- Job: the moving iron of an oil-filled solenoid; it drives a push pin that shifts a small spool.
- Datum: the fixed pole's flat face, distances away from it.
- Tube bore 17. The pole has a rim of bore 17.2, from 0 to 3, which the armature enters.
- A loose non-magnetic shim, outside 9 and 0.5 thick, lies between armature and pole. The working stroke is 2.5.
- Push pin: diameter 4, length 40, fixed to the armature. At rest its tip is at -28, so its other end is at +12.
- Behind, an end plug stands at 32. The opposite solenoid can push the armature 2.5 towards it. A hand pin with a head of 9 presses on the middle of the back.
- Spring load 17 to 27 N; oil at up to 160 bar on all sides.
- 6,000 a year, two per valve.

At rest the front face stands at 3 mm, which is shim plus stroke. The plug at 32 mm and 2.5 mm of backward travel allow at most 26.5 mm of length; I use 26 mm.

The part must carry flux and is round, so I turn it from soft free-cutting steel 11SMnPb30. Bare iron touching the tube would stick and drag. I turn it to 16.85 mm and plate it with 0.05 mm of hard, non-magnetic nickel-phosphorus. That makes 16.95 mm, with 0.05 mm of play in the bore.

So close a fit would trap the oil. Two through holes of 2.5 mm, which the plating narrows to 2.4 mm, give 9.0 mm², against about 1.3 mm² round the outside. They sit on a 6 mm radius, clear of both the shim and the hand pin's head.

The push pin is pressed into a 3.98 mm seat, 9 mm deep. Its floor fixes the tip at the required distance. The seat is plugged while the part is plated: 0.05 mm on its wall would narrow it to 3.88 mm, far too tight for the 4 mm pin.

The part in CadQuery (millimetres):

```python
"""Armature.

z = 0 is its front face, which at rest stands 3 mm from the pole's flat face; z runs away from the pole.
POLE_FACE and ARMATURE_AT count from the end face of the small spool's housing, PILOT_END from the housing's middle.
"""

import cadquery as cq

PILOT_L = 69
PILOT_STROKE = 2.5
PILOT_END = 30
TUBE_BORE = 17
POLE_FACE = 23.5
SHIM, ARMATURE_L, ARMATURE_PLAY, ARMATURE_EDGE, OIL_HOLE, OIL_R = (9, 4.2, 0.5), 26, 0.05, 0.2, 2.5, 6
ARMATURE_SKIN = 0.05  # hard, non-magnetic nickel-phosphorus: the bearing that keeps iron off iron
ARMATURE_D = TUBE_BORE - ARMATURE_PLAY - 2 * ARMATURE_SKIN
ARMATURE_AT = POLE_FACE + SHIM[2] + PILOT_STROKE
PUSH_L = 40
PUSH_SEAT = 3.98
PUSH_IN = PILOT_END - PILOT_L / 2 + PUSH_L - ARMATURE_AT

armature = (
    cq.Workplane("XY")
    .circle(ARMATURE_D / 2)
    .extrude(ARMATURE_L)
    .edges("%CIRCLE")
    .chamfer(ARMATURE_EDGE)
    .faces("<Z")
    .workplane(origin=(0, 0, 0))
    .hole(PUSH_SEAT, PUSH_IN)
    .pushPoints([(OIL_R, 0), (-OIL_R, 0)])
    .hole(OIL_HOLE)
)

result = armature
```
